First reduction in a toy's wheel drive: it turns the motion through a right angle and passes it on. Datum: on its pin's axis, level with the motor's axis; z along the pin.

- Pin: steel, 1.5, fixed.
- Motor pinion: nylon, 8 teeth, module 0.5, shift +0.45, root radius 1.6, tip radius 2.65. Its axis crosses the pin's at z = 0, and it spans radii 3.3 to 7.3. This gear turns at a third of its 9,000 rpm.
- Next wheel: nylon, 27 teeth, module 0.5, shift -0.45, 9.0 from the pin, z = -1.6 to -0.1, with 0.2 of end play each way. It turns at a third of this gear's speed.
- The housing stops this gear at z = -4.2 and 0.3.

Backlash 0.1. Torque is 2.3 mN m at most in normal running, and about 20 when a child scrubs the foot. Greased, closed, indoor. 200,000 a year.

The ratios fix the teeth: 24 on the crown and 9 on the pinion, in one moulding. Acetal runs well against the nylon of both mates and turns on the steel pin without a bush; the bore is 1.62.

The crown teeth lie between radii 5.8 and 6.9, within the motor pinion's length. Their tips stop at z = -1.85. That leaves 0.25 to the pinion's root and 0.25 under the next wheel, which reaches over them. Their roots, at -2.8, clear the pinion's tips by 0.15. A disc 14.1 across and 1.2 thick carries them.

The small pinion is shifted out by 0.45 to strengthen its nine teeth. Its tips, at 2.9, pass the motor pinion's end by 0.4. In the scrubbing case it carries 20 / 2.25 = 9 N on 1.5 mm of face. From -4 to 0.25 the gear has 0.25 of end play, and the housing lets it rise by 0.05. With the small pinion ending at 0.1 it could rise by 0.2, but its roots would meet the motor pinion's tips after 0.15. The crown's tips would then stand at -1.7, and rub on the next wheel, which can sink to -1.8. Load pushes this gear down and away from both, but nothing holds it there when the drive is idle. After a rise of 0.05 the roots still clear the motor pinion's tips by 0.1. The crown's tips then stand at -1.8, where the next wheel at its lowest would just touch them. So the housing's designer is asked to stop that wheel at -1.7, not -1.8, which leaves 0.1 there too, and to keep this gear's stop at 0.3.

The model, in FreeCAD:

```python
"""Crown gear."""

import math
import FreeCAD as App
import Part
from FreeCAD import Vector

MODULE, SHIFT, BACKLASH = 0.5, 0.45, 0.1
STAGES = ((8, 24), (9, 27), (9, 24), (10, 24))
CROWN_R, CROWN_TIP, CROWN_ROOT, CROWN_BACK = (5.8, 6.9), 1.85, 2.8, 4
GEAR_Z = {"crown": (-CROWN_BACK, 0.25)}  # the crown gear ends 0.05 under the housing's stop, so that it can't rise into the motor's pinion
GEAR_PIN_D = 1.5


def polar(reach, angle, z):
    return Vector(reach * math.cos(math.radians(angle)), reach * math.sin(math.radians(angle)), z)


def post(d, z0, z1):
    """A round of diameter d from z0 to z1."""
    return Part.makeCylinder(d / 2, z1 - z0, Vector(0, 0, z0))


def tooth_angle(teeth, shift, r):
    """Half the angle of an involute tooth at radius r."""
    pressure, pitch = math.radians(20), MODULE * teeth / 2
    there = math.acos(min(pitch * math.cos(pressure) / r, 1))
    thickness = MODULE * (math.pi / 2 + 2 * shift * math.tan(pressure)) - BACKLASH / 2
    return math.degrees(thickness / 2 / pitch + math.tan(pressure) - pressure - math.tan(there) + there)


def gear(teeth, z0, z1):
    """Pinions are shifted out and wheels in by the same amount; a tooth points along X."""
    shift, pitch = SHIFT if teeth < 17 else -SHIFT, MODULE * teeth / 2
    root, tip = pitch + MODULE * (shift - 1.25), pitch + MODULE * (shift + (0.85 if shift > 0 else 1))
    base = pitch * math.cos(math.radians(20))
    flank, edges = [(r, tooth_angle(teeth, shift, r)) for r in (base, (base + tip) / 2, tip)], []
    for middle in (360 * k / teeth for k in range(teeth)):
        up, down = ([polar(r, middle + way * a, z0) for r, a in flank] for way in (-1, 1))
        roots = [polar(root, middle + a, z0) for a in (-flank[0][1], flank[0][1], 360 / teeth - flank[0][1])]
        edges += [
            Part.LineSegment(roots[0], up[0]).toShape(),
            Part.Arc(*up).toShape(),
            Part.LineSegment(up[2], down[2]).toShape(),
            Part.Arc(*down[::-1]).toShape(),
            Part.LineSegment(down[0], roots[1]).toShape(),
            Part.LineSegment(roots[1], roots[2]).toShape(),
        ]
    return Part.Face(Part.Wire(edges)).extrude(Vector(0, 0, z1 - z0))


def crown_tooth():
    """A face-gear tooth: at its inner end the rack that rolls on the motor's pinion, at its outer end a slimmer one, whose foot is held to 1.44."""
    (pinion, teeth), wires = STAGES[0], []
    for radius in CROWN_R:
        r = radius * pinion / teeth
        flank = math.tan(math.acos(MODULE * pinion / 2 * math.cos(math.radians(20)) / r))
        width = math.pi * radius / teeth - math.radians(tooth_angle(pinion, SHIFT, r)) * r - BACKLASH / 2
        points = [
            Vector(radius, way * min(width + (depth - r) * flank, 0.72), -depth)
            for way, depth in ((1, CROWN_ROOT + 0.1), (1, CROWN_TIP), (-1, CROWN_TIP), (-1, CROWN_ROOT + 0.1))
        ]
        wires.append(Part.makePolygon(points + points[:1]))
    return Part.makeLoft(wires, True, True)


def pin_bore():
    return post(GEAR_PIN_D + 0.12, -10, 10)


def make_crown_gear():
    wheel = post(2 * CROWN_R[1] + 0.3, -CROWN_BACK, -CROWN_ROOT)
    tooth, count = crown_tooth(), STAGES[0][1]
    teeth = [tooth.rotated(Vector(0, 0, 0), Vector(0, 0, 1), 360 * k / count) for k in range(count)]
    pinion = gear(STAGES[1][0], -CROWN_ROOT, GEAR_Z["crown"][1])
    return wheel.multiFuse(teeth + [pinion]).removeSplitter().cut(pin_bore())


result = make_crown_gear()
Part.show(result)
```
